An opened stand door is stopped at 105 degrees by a slotted flat stay, and this part carries the shoulder screw on which the slot runs. It sits under the steel stand's front top rail, a 50 mm square tube with a 1.5 mm wall and 3 mm corners, whose underside is flat from 3 to 47 mm behind the stand's front; the screw's axis is 38 mm behind the front and 337 mm to the left or right of the stand's middle, its seat must lie 10 mm below the rail, and its M5 thread is 4.5 mm long. A 50 N pull at the open door's edge, 486 mm from the hinge, reaches the screw as about 284 N, because the stay passes only 86 mm from the hinge, and acts 12 mm below the rail; a furnace flange rolls through within 215 mm of the middle, and 24 parts are needed a year.

The stay has to run level, so the screw's seat must be 10 mm under the rail. A solid block does that without any bending: 10 mm S235 plate, cut by laser to 50 x 16 mm and welded to the rail.

The depth also helps the thread. The rail closes the hole's upper end, and with 4.5 mm used by the screw there are 5.5 mm left for the tap's lead. The hole is tapped once the stand is welded.

With its hole 38 mm behind the front, a width of 16 mm leaves 1 mm of flat rail behind the block before the corner begins. That is enough for a 1.5 mm fillet, which suits the rail's thin wall: the corner falls only 0.04 mm in the next 0.5 mm. The 50 mm length gives long seams and still keeps the block 97 mm outside the path of the furnace flange.

Even if the whole pull acts across the narrow way, the stress in the block at the rail is only 284 x 12 / 2130 = 1.6 MPa. The rail's 1.5 mm wall bears far more. Taken as a strip as long as the block and free to turn at the tube's sides, it is bent at the block's front edge by 284 x 12 / 50 x 30 = 2045 N mm. With a section modulus of 50 x 1.5² / 6 = 18.75 mm³ that makes 109 MPa, under half of the 235 MPa at which S235 yields.

The model, in OpenSCAD:

```openscad
// Stay lug.

$fn = 96;

STAY_LUG_T = 10;
STAY_W = 16;
STAY_LUG_L = 50;
CORNER_R = 2;
HOLE_D = 5;
eps = 0.01;


module oblong(w, h, r) {
    offset(r = r)
        square([w - 2 * r, h - 2 * r], center = true);
}


module lug() {
    translate([0, 0, -STAY_LUG_T])
        difference() {
            linear_extrude(height = STAY_LUG_T)
                oblong(STAY_LUG_L, STAY_W, CORNER_R);
            translate([0, 0, -eps])
                cylinder(d = HOLE_D, h = STAY_LUG_T + 2 * eps);
        }
}


lug();
```
